Four small supports carry a steel film frame round a dicing saw's table; 1,200 are needed a year. Take as datum the point on the flange's top face 105.5 mm from the table's axis, on the support's centreline.

- The frame, 1.2 mm thick with tape under it, rests 6 mm above the flange and covers radii 97 to 114.
- A magnet, 8 across and 4 high, sits at the datum's position and pulls the frame down with about 8.5 N. It must come close to the frame but never touch it.
- The flange has two M3 threads on the 105.5 radius, 7° either side. The pan heads are 5.6 across and 2.4 high.
- The table's round wall stands at radius 96.5, and the flange ends at 114.
- The nearest obstacle is a 3 mm pin at radius 110.4, 11.7° from the centreline.

Heights within a set of four must agree within 0.1 mm. Deionised water and silicon fines wash over everything.

The magnet's field must reach the frame and not close through the support, so the material is non-magnetic stainless 304, which also stands the water. At this volume I mill it from flat bar, all holes from above, and grind the tops in sets of four.

The block is a ring sector of 20°, 16 mm wide, from radius 97.5 to 113.5. That leaves 1 mm to the wall and about 1.8 mm between its end and the pin.

It is 6 mm high. A blind seat, 8.2 across and 4.3 deep, leaves 0.1 mm of glue round the magnet and puts its face 0.3 mm under the top. A floor of 1.7 mm remains.

The screws pass through 3.4 mm holes with counterbores 6.5 across and 2.6 deep, so the heads lie 0.2 mm under the top. The taped frame therefore rests on ground steel only. The top's outer edges and the magnet seat have a 0.3 mm chamfer.

CAD program (CadQuery, mm):

```python
"""Frame block."""

from math import cos, radians, sin
import cadquery as cq

EDGE = 0.3
BOND = 0.1  # epoxy film round the magnet
BLOCK_R, BLOCK_W, BLOCK_SPAN = 105.5, 16, 20
BLOCK_H = 6  # the table's top is 8 above the flange, so the frame lies 2 under it and draws the tape tight
MAGNET_D = 8
MAGNET_H, MAGNET_SUNK = 4, 0.3  # four pull about 34 N against up to 10 N of the tape
MAGNET_SEAT_D = MAGNET_D + 2 * BOND
MAGNET_Z = BLOCK_H - MAGNET_SUNK - MAGNET_H
SCREW_ANGLE = 7
CBORE_D = 6.5
CLEAR_D, CBORE_DEPTH = 3.4, 2.6  # the heads stay under the frame


def on_block(radius, angle):
    """A point of a block, whose origin is its magnet and whose +y points away from the table's axis."""
    return radius * sin(radians(angle)), radius * cos(radians(angle)) - BLOCK_R


BLOCK_HOLES = [on_block(BLOCK_R, side * SCREW_ANGLE) for side in (-1, 1)]

inner, outer = BLOCK_R - BLOCK_W / 2, BLOCK_R + BLOCK_W / 2

block = (
    cq.Workplane("XY")
    .moveTo(*on_block(inner, -BLOCK_SPAN / 2))
    .threePointArc(on_block(inner, 0), on_block(inner, BLOCK_SPAN / 2))
    .lineTo(*on_block(outer, BLOCK_SPAN / 2))
    .threePointArc(on_block(outer, 0), on_block(outer, -BLOCK_SPAN / 2))
    .close()
    .extrude(BLOCK_H)
    .faces(">Z")
    .workplane(origin=(0, 0, BLOCK_H))
    .hole(MAGNET_SEAT_D, BLOCK_H - MAGNET_Z)
    .faces(">Z")
    .edges()
    .chamfer(EDGE)
    .faces(">Z")
    .workplane(origin=(0, 0, BLOCK_H))
    .pushPoints(BLOCK_HOLES)
    .cboreHole(CLEAR_D, CBORE_D, CBORE_DEPTH)
)

result = block
```
